- Five a year, for the inside of a laboratory robot's elbow, in a dry room.
- It ties two upright rods together just above their feet and leads two sensor cables up between them. It must hold on the rods by itself and stay removable.
- Datum: the flat face it rests on, at the arm's middle; x to the rear, y across, z up.
- Rods: Ø6, at x = 29, y = ±8. The bracket comes down over them from above.
- Cables: two, Ø2.2, side by side at x = 31.5, y = ±1.1, running straight up.
- A moving nose, 18 wide about y = 0, sweeps a radius of 20.7 round a cross axis 13 below the datum.
- Load: only the tug of the cables.

The load is small, so PA12 is enough, and printing gives the cable slot and the curved relief at no extra set-up. The block is 8 mm high.

Both rod holes are reamed to 6.1 mm and countersunk below, where the rods enter. A 1.2 mm slit runs along the middle from the front edge into the cable slot. An M3 screw across the front, at x = 19.5, draws the halves together, so the holes pull on the rods from both sides. The 1.7 mm of nylon left behind the cable slot acts as the hinge. The holes are close enough to grip before the slit is fully shut; otherwise the screw would only close the block on itself.

The cable slot is 5.4 × 2.6 mm for the two leads. The lower front edge is cut back to a 21.5 mm radius, 0.8 mm clear of the nose.

CAD program (FreeCAD, mm):

```python
"""Rear bracket. Its screw draws the slit shut and so clamps it between the back rods; it guides the sensor leads."""

import FreeCAD as App
import Part
from FreeCAD import Vector

LEAD_IN, GLUE_GAP = 0.4, 0.1
CLEARANCE = {2: 2.4, 3: 3.4, 4: 4.5, 5: 5.5}  # holes for M2 to M5
ROD_D = 6
BACK_AT = (29, 8)
YOKE_TOP = 13
CHEEK_Y = (10, 21.8)
LINK_ROOM = 21.5
SOCKET_D = ROD_D + GLUE_GAP
CLAMP_H, CLAMP_LOBE_R, CLAMP_HALF, CLAMP_FRONT, CLAMP_SCREW_X, CLAMP_LEAD_X, CLAMP_SLIT = 8, 5.5, 12.5, 15, 19.5, 31.5, 1.2
CLAMP_LIP = (2, 2.5)

X, Y, Z = Vector(1, 0, 0), Vector(0, 1, 0), Vector(0, 0, 1)


def both(x, y):
    return (x, -y), (x, y)


def slot(a, b, r, depth):
    """Slot with end centres a and b and radius r, extruded by the vector depth."""
    along = (b - a).normalize() * r
    side = Vector(depth).normalize().cross(along)
    outline = [
        Part.LineSegment(a - side, b - side),
        Part.Arc(b - side, b + along, b + side),
        Part.LineSegment(b + side, a + side),
        Part.Arc(a + side, a - along, a - side),
    ]
    return Part.Face(Part.Wire([c.toShape() for c in outline])).extrude(depth)


bracket = Part.makeBox(BACK_AT[0] - CLAMP_FRONT, 2 * CLAMP_HALF, CLAMP_H, Vector(CLAMP_FRONT, -CLAMP_HALF, 0))
corners = [e for e in bracket.Edges if e.BoundBox.ZLength > CLAMP_H / 2 and e.CenterOfMass.x < CLAMP_FRONT + 0.01]
bracket = bracket.makeFillet(1.2, corners)
lobe_ends = [Vector(x, y, 0) for x, y in both(*BACK_AT)]
bracket = bracket.fuse(slot(*lobe_ends, CLAMP_LOBE_R, Z * CLAMP_H)).removeSplitter()
rims = [e for e in bracket.Edges if abs(e.CenterOfMass.z - CLAMP_H / 2) > CLAMP_H / 2 - 0.01]
bracket = bracket.makeFillet(1, rims)

# lip along the front
lip_r = CLAMP_LIP[1] / 2
lip_half = CLAMP_HALF - 1.5
lip_at = Vector(CLAMP_FRONT, -lip_half, CLAMP_H - lip_r)
lip_reach = X * (CLAMP_LIP[0] - lip_r)
lip = slot(lip_at - lip_reach, lip_at + lip_reach, lip_r, Y * (2 * lip_half))
bracket = bracket.fuse(lip).removeSplitter()

for x, y in both(*BACK_AT):  # reamed, so that they grip the rods before the slit is shut
    bracket = bracket.cut(Part.makeCylinder(SOCKET_D / 2, CLAMP_H, Vector(x, y, 0)))
    bracket = bracket.cut(Part.makeCone(SOCKET_D / 2 + LEAD_IN, SOCKET_D / 2, LEAD_IN, Vector(x, y, 0)))

lead_ends = [Vector(x, y, 0) for x, y in both(CLAMP_LEAD_X, (5.4 - 2.6) / 2)]
leads = slot(*lead_ends, 2.6 / 2, Z * CLAMP_H)
slit = Part.makeBox(CLAMP_LEAD_X, CLAMP_SLIT, CLAMP_H, Vector(0, -CLAMP_SLIT / 2, 0))
bracket = bracket.cut(leads.fuse(slit).removeSplitter())

screw = Part.makeCylinder(CLEARANCE[3] / 2, 2 * CLAMP_HALF, Vector(CLAMP_SCREW_X, -CLAMP_HALF, CLAMP_H / 2), Y)
bracket = bracket.cut(screw)

# room for the centre link's nose
nose = Part.makeCylinder(LINK_ROOM, 2 * CHEEK_Y[0], Vector(0, -CHEEK_Y[0], -YOKE_TOP), Y)
bracket = bracket.cut(nose)

result = bracket.removeSplitter()
Part.show(result)
```
